Design the flexible wall that senses outlet pressure in an air regulator and works against its main spring. The effective diameter should be 32.5 mm, so that 10 bar gives 830 N.

The outer edge lies on a ledge in the body, from 40.5 to 50.5 mm diameter. The ledge has a groove at 45.6 mm mean diameter, 2.5 mm wide and 1.2 mm deep. A steel washer, 50 mm outside and 37 mm inside, clamps it from above. In the middle, a hub with a 14.4 mm shoulder and a 20 mm flange holds it from below against a 28 mm plate on top. Both clamps close to 1.2 mm.

From its rest position the middle moves 3 mm down and 1 mm up, many times a day. Pressure acts from below, up to 10 bar. The air carries compressor oil, at 0 to 80 °C. Nothing may leak at either edge or pull out. We need 8,000 a year.

Under pressure, only the ring between plate and washer is free to bend, from 28 to 37 mm diameter. Its middle is the 32.5 mm asked for. The ring is 4.5 mm wide, and a flat sheet there would have to stretch to √(4.5² + 3²) = 5.4 mm at full travel, or 20% each time. I therefore mould an upward fold into it, which unrolls instead.

The fold's crown is 1.3 mm thick. At 10 bar it carries roughly 1 × 2.25/1.3 = 1.7 MPa, low enough for plain nitrile rubber without fabric. Nitrile also takes the oil.

The flat parts are 1.5 mm thick and are squeezed 20% in the 1.2 mm clamps. Friction alone might let the outer edge creep inward, so a bead under the rim drops into the body's groove. It is 1.5 mm deep in a 1.2 mm groove, so it seals as well as holds.

Fold and bead need a closed mould, in which the piece is pressed and cured.

The part in FreeCAD (millimetres):

```python
"""Diaphragm. A beaded rim and a flat middle; plate and slip washer back all but the narrow fold between them."""

import FreeCAD as App
import Part
from FreeCAD import Vector

RUBBER = 1.5
FOLD_R = 16.25
BEAD_R = 22.8
RELIEF_SHOULDER = 7.2


def polyline(*points):
    return Part.makePolygon([Vector(x, 0, z) for x, z in points]).Edges


def arc(*points):
    return [Part.Arc(*[Vector(x, 0, z) for x, z in points]).toShape()]


edges = polyline((FOLD_R - 2.1, RUBBER), (RELIEF_SHOULDER, RUBBER), (RELIEF_SHOULDER, 0), (FOLD_R - 1.1, 0), (FOLD_R - 1, 0.7))
edges += arc((FOLD_R - 1, 0.7), (FOLD_R, 1.6), (FOLD_R + 1, 0.7))
edges += polyline((FOLD_R + 1, 0.7), (FOLD_R + 1.1, 0), (BEAD_R - 0.85, 0), (BEAD_R - 0.6, -1))
edges += arc((BEAD_R - 0.6, -1), (BEAD_R, -1.5), (BEAD_R + 0.6, -1))
edges += polyline((BEAD_R + 0.6, -1), (BEAD_R + 0.85, 0), (25, 0), (25, RUBBER), (FOLD_R + 2.1, RUBBER))
edges += arc((FOLD_R + 2.1, RUBBER), (FOLD_R, 2.9), (FOLD_R - 2.1, RUBBER))

profile = Part.Face(Part.Wire(edges))
diaphragm = profile.revolve(Vector(0, 0, 0), Vector(0, 0, 1), 360)

result = diaphragm
Part.show(result)
```
